What turns on the outside of our toy servo is this part: it passes the shaft's torque to whatever the child slides onto it.

Datum is the shaft axis, with z=0 lying 0.1 mm above the case's face. The shaft is 5.9 mm across with two slightly tapered flats, 4.4 apart at z=-2.6 and closing by 1.5° a side from there, and ends at z=0.8. The case's opening is 8.7 mm wide, narrowing slightly inward, and a bush lies at z=-2.8. A 2.2 mm screw goes into the shaft's end; its head is 4.2 wide and 1.83 high.

The mating T-slot has a neck 10.1 wide from z=0 to 1.95, then room 16.1 wide up to z=4.05. It may arrive from any of four sides. Two sprung bumps in the neck, 0.22 proud of a 10 mm width, must click when it is centred.

Torque is 0.39 N m at stall; a clutch slips at 0.56. Indoors, 350,000 a year.

The flats decide the material. About 2.4 mm of their length bears, over a half width of 1.97. When the clutch slips, the edge pressure is 3 x 560 / (2 x 2.4 x 1.97²), about 90 MPa. ABS yields at half of that, so I take glass-filled nylon, injection moulded. When moist it has little to spare.

A plate 16 mm square and 2 thick stands on a 10 mm pillar, 2 high. The pillar has four notches, one a side, so the slot's bumps find a seat whichever way it arrives. An 8.2 mm hub reaches down to z=-2.5, short of the bush, and gives the flats their length. Their socket is tapered like the shaft, so that the screw can wedge the two together without play. Its mouth is flared to find the shaft.

The socket's flats are 4.37 mm apart at z=-2.5. At 4.4 mm they wouldn't wedge: the shaft's end would meet the socket's floor, both at z=0.8, while the flats still had 0.005 mm of play, and moulding errors could add to that. At 4.37 mm the screw pulls them on 0.025 mm tight, and the shaft's end still sets the plate's height. Errors in the two mouldings can use up those 0.025 mm, so the mould's core for the socket is first left at 4.4 mm, then ground narrower until moulded plates sit on moulded shafts without play.

The screw's head sits in a 4.6 mm recess on 1.3 mm of material, and ends just below the plate's face, clear of the slot. All shapes draw along the axis, so the mould needs no slides.

CAD program (build123d, mm):

```python
"""Drive plate. The brief's z = 0 is z = SERVO_FACE here."""

from functools import cache
from math import sqrt
from build123d import *

PITCH = 8
DRAFT, STEEP = 0.6, 1.5  # degrees, on every wall that is deeper than SHALLOW; more on bosses and in pockets
SHALLOW, LEAD_IN = 2.5, 0.3
PLATE = 16
PLATE_T = 2
PILLAR = 10
PILLAR_H = 2
SLIDE_PLAY = 0.05
BUMP, BUMP_PRELOAD, NOTCH_PIN = 0.22, 0.03, 1.2  # how far the pillar presses each bump aside, passing and seated; the square pin that forms a notch
SERVO_FACE = 18
SCREW_CLEAR = 2.4
SCREW_HEAD_ROOM = 4.6
RUNNING = 0.1
WEDGE = 0.03  # the socket's flats are this much closer than SHAFT_FLATS, so that they are tight before its floor meets the shaft's end
TOP_BUSH = (6, 9)
SHAFT_FLATS, HUB_D, HUB_Z, SHAFT_END, HORN_SCREW_Z = 4.4, 8.2, 15.5, 18.8, 20.1
CUT, KEEP = Mode.SUBTRACT, Mode.INTERSECT


def level(z):
    return Plane.XY.offset(z)


def polygon(corners):
    """Adds a face to the open sketch, its corners taken counterclockwise."""
    area = sum(a[0] * b[1] - a[1] * b[0] for a, b in zip(corners, corners[1:] + corners[:1]))
    Polygon(*(corners if area > 0 else corners[::-1]), align=None)


def outline(plane, corners, radius=0):
    with BuildSketch(plane) as sketch:
        polygon(corners)
        if radius:
            fillet(sketch.vertices(), radius)
    return sketch.sketch


def rect(plane, u0, u1, v0, v1, radius=0):
    return outline(plane, [(u0, v0), (u1, v0), (u1, v1), (u0, v1)], radius)


def discs(plane, d, *centres):
    with BuildSketch(plane) as sketch:
        with Locations(*(centres or [(0, 0)])):
            Circle(d / 2)
    return sketch.sketch


def pull(sketch, up=0, down=0, mode=Mode.ADD, draft=None):
    """Extrudes a sketch to either side of its plane, with draft where the wall is deep."""
    for face in sketch.faces():
        for start, depth in ((face, up), (-face, down)):
            if depth:
                extrude(start, amount=depth, taper=draft or (DRAFT if depth > SHALLOW else 0), mode=mode)


def notches(z, turns=(0, 90, 180, 270)):
    """Where the bumps of a T-slot bite into the pillar."""
    apex = PILLAR / 2 - BUMP - SLIDE_PLAY + BUMP_PRELOAD
    with BuildSketch(level(z)) as diamonds:
        with Locations(*[Rot(0, 0, turn) * Pos(apex + NOTCH_PIN / sqrt(2), 0) for turn in turns]):
            Rectangle(NOTCH_PIN, NOTCH_PIN, rotation=45)
    return diamonds.sketch


def two_flats(plane, d, across):
    with BuildSketch(plane) as section:
        Circle(d / 2)
        Rectangle(across, 2 * d, mode=KEEP)
    return section.sketch


@cache
def turning_plate():
    """The male half of the slide joint as a piece of its own, standing on z = 0 and drawn along z."""
    with BuildPart() as plate:
        pull(discs(Plane.XY, PILLAR), PILLAR_H)
        pull(notches(0), PILLAR_H, 0, CUT)
        pull(rect(level(PILLAR_H), -PLATE / 2, PLATE / 2, -PLATE / 2, PLATE / 2, 1), PLATE_T)
    return plate.part


with BuildPart() as plate:
    with Locations((0, 0, SERVO_FACE)):
        add(turning_plate())
    pull(discs(level(SERVO_FACE), HUB_D), 0, SERVO_FACE - HUB_Z)
    pull(two_flats(level(HUB_Z), TOP_BUSH[0] - RUNNING, SHAFT_FLATS - WEDGE), SHAFT_END - HUB_Z, 0, CUT, STEEP)  # tapered like the shaft's flats; its floor stops on the shaft's end
    pull(two_flats(level(HUB_Z), TOP_BUSH[0] - RUNNING + 2 * LEAD_IN, SHAFT_FLATS + 2 * LEAD_IN), 2 * LEAD_IN, 0, CUT, 30)
    extrude(discs(level(HORN_SCREW_Z), SCREW_HEAD_ROOM), amount=PLATE_T, mode=CUT)
    extrude(discs(level(HUB_Z), SCREW_CLEAR), amount=PITCH, mode=CUT)

result = plate.part
```
